- Job: one of two upright brackets that hold a tilting bed's shaft and take the push of its tilt actuator. Two pairs per machine, 240 pieces a year.
- Datum: the shaft's axis. The shaft is 30 mm in diameter and must neither turn nor slide.
- The actuator's pin, 12 mm in diameter, lies 90 mm ahead and 108 mm above. The actuator's rod end is 30 mm wide and runs between the pair.
- Below is a steel head plate. Its top is 67 mm under the datum, and it reaches from 50 mm ahead to 175 mm behind.
- One piece in four also carries a switch cam, on M5 screws 13 mm ahead and 13 mm behind, both 25 mm below, and on 6 mm pins 14 mm ahead and 24 mm above, and 26 mm behind and 8 mm below. All four should be alike.
- Load: 10 kN from the actuator, shared by the pair, on an arm about the shaft that grows from 99 mm with the bed upright to 141 mm at about 40 degrees of tilt.
- Both bores must line up across the pair.

Each bracket takes 5 kN on an arm of up to 141 mm, so 705 N m has to pass the shaft's bore. I cut it from 10 mm S355 plate with 36 mm of radius round the shaft. Across the bore that gives 88 MPa, or about 122 where a pin hole lies beside it. Even if only half the thickness counted, because of the set screw's hole, it would stay under 250 MPa, and the steel yields at 355.

The foot is 213 mm long, nearly the depth of the head plate, which gives the weld a long base against tipping.

Welding would pull two finished bores out of line. So three 6.6 mm holes let a pair be bolted to a spacer and welded, and the 30 and 12 mm bores are cut through both afterwards. An M5 hole from the edge runs into the shaft's bore, for a set screw that locks the shaft.

Every piece has the cam's screw and pin holes, so there is one part to stock and no left or right.

The model, in FreeCAD:

```python
"""Horn, drawn lying flat about the shaft's axis: x runs to the rear, y up, and z through the plate."""

import math
import FreeCAD as App
import Part
from FreeCAD import Vector

BEAM_Z = 63
BEAM_H = 80
STRIP_T = 10
CARRIAGE_H = 30
RAIL_Z = BEAM_Z + BEAM_H + STRIP_T
COLUMN_H = 730
RISER_T = 10
PLATE_T = 15
HEAD_Y = (60, 285)
SLED_Z = RAIL_Z + CARRIAGE_H + RISER_T
HEAD_Z = SLED_Z + PLATE_T + COLUMN_H
PIVOT = (110, 1020)
HORN_PIN = (20, 1128)
LUG_T = 10
TILT_CAM_SCREWS = [(-13, -25), (13, -25)]
TILT_CAM_PINS = [(-14, 24), (26, -8)]
DOWEL_D = 6
Z = Vector(0, 0, 1)
CLEAR = {3: 3.4, 4: 4.5, 5: 5.5, 6: 6.6, 8: 9, 10: 11, 12: 13.5, 14: 15.5}
LEAD_IN = 0.5


def polar(r, angle, about=(0, 0)):
    return about[0] + r * math.cos(math.radians(angle)), about[1] + r * math.sin(math.radians(angle))


def joined(arcs):
    """The face inside corner arcs (start, middle, end) and the straights between them."""
    edges = []
    for (a, m, b), (c, _, _) in zip(arcs, arcs[1:] + arcs[:1]):
        if (a - b).Length > 1e-6:
            edges.append(Part.Arc(a, m, b).toShape())
        if (b - c).Length > 1e-6:
            edges.append(Part.LineSegment(b, c).toShape())
    return Part.Face(Part.Wire(edges))


def wrap(circles):
    """The outline that runs anticlockwise round circles (x, y, r); a negative r is a hollow corner."""
    ways, arcs = [], []
    for a, b in zip(circles, circles[1:] + circles[:1]):
        ways.append(math.degrees(math.atan2(b[1] - a[1], b[0] - a[0]) - math.acos((a[2] - b[2]) / math.dist(a[:2], b[:2]))))
    for k, (x, y, r) in enumerate(circles):
        turn = (ways[k] - ways[k - 1]) % 360 - (360 if r < 0 else 0)
        arcs.append(tuple(Vector(*polar(r, ways[k - 1] + turn * f, (x, y)), 0) for f in (0, 0.5, 1)))
    return joined(arcs)


def holes(shape, spots, way, d, depth, kind="plain"):
    """Holes from spots along way. kind: plain, tapped or fit (H7, with a lead-in)."""
    for s in spots:
        shape = shape.cut(Part.makeCylinder(d / 2, depth, Vector(*s), way))
        if kind == "fit":
            shape = shape.cut(Part.makeCone(d / 2 + LEAD_IN, d / 2, LEAD_IN, Vector(*s), way))
    return shape


HORN_SET_ANGLE, HORN_JIG_HOLES = 40, [(-26, -40), (62, -44), (-62, 52)]

foot, pin = HEAD_Z + PLATE_T - PIVOT[1], (HORN_PIN[0] - PIVOT[0], HORN_PIN[1] - PIVOT[1])
horn = wrap([(-44, foot, 0), (HEAD_Y[1] - PIVOT[0] - 6, foot, 0), (HEAD_Y[1] - PIVOT[0] - 6, foot + 16, 0), (110, 52, -80), (0, 0, 36), (*pin, 20), (-88, -14, -40)]).extrude(Z * LUG_T)
horn = holes(horn, [(0, 0, LUG_T)], -Z, 30, LUG_T, "fit")
horn = holes(horn, [(*pin, LUG_T)], -Z, 12, LUG_T, "fit")
horn = holes(horn, [(*p, LUG_T) for p in HORN_JIG_HOLES], -Z, CLEAR[6], LUG_T)
horn = holes(horn, [(*p, LUG_T) for p in TILT_CAM_SCREWS], -Z, 5, LUG_T, "tapped")
horn = holes(horn, [(*p, LUG_T) for p in TILT_CAM_PINS], -Z, DOWEL_D, LUG_T, "fit")
horn = holes(horn, [(*polar(39, HORN_SET_ANGLE), LUG_T / 2)], -Vector(*polar(1, HORN_SET_ANGLE), 0), 5, 25, "tapped")

result = horn
Part.show(result)
```
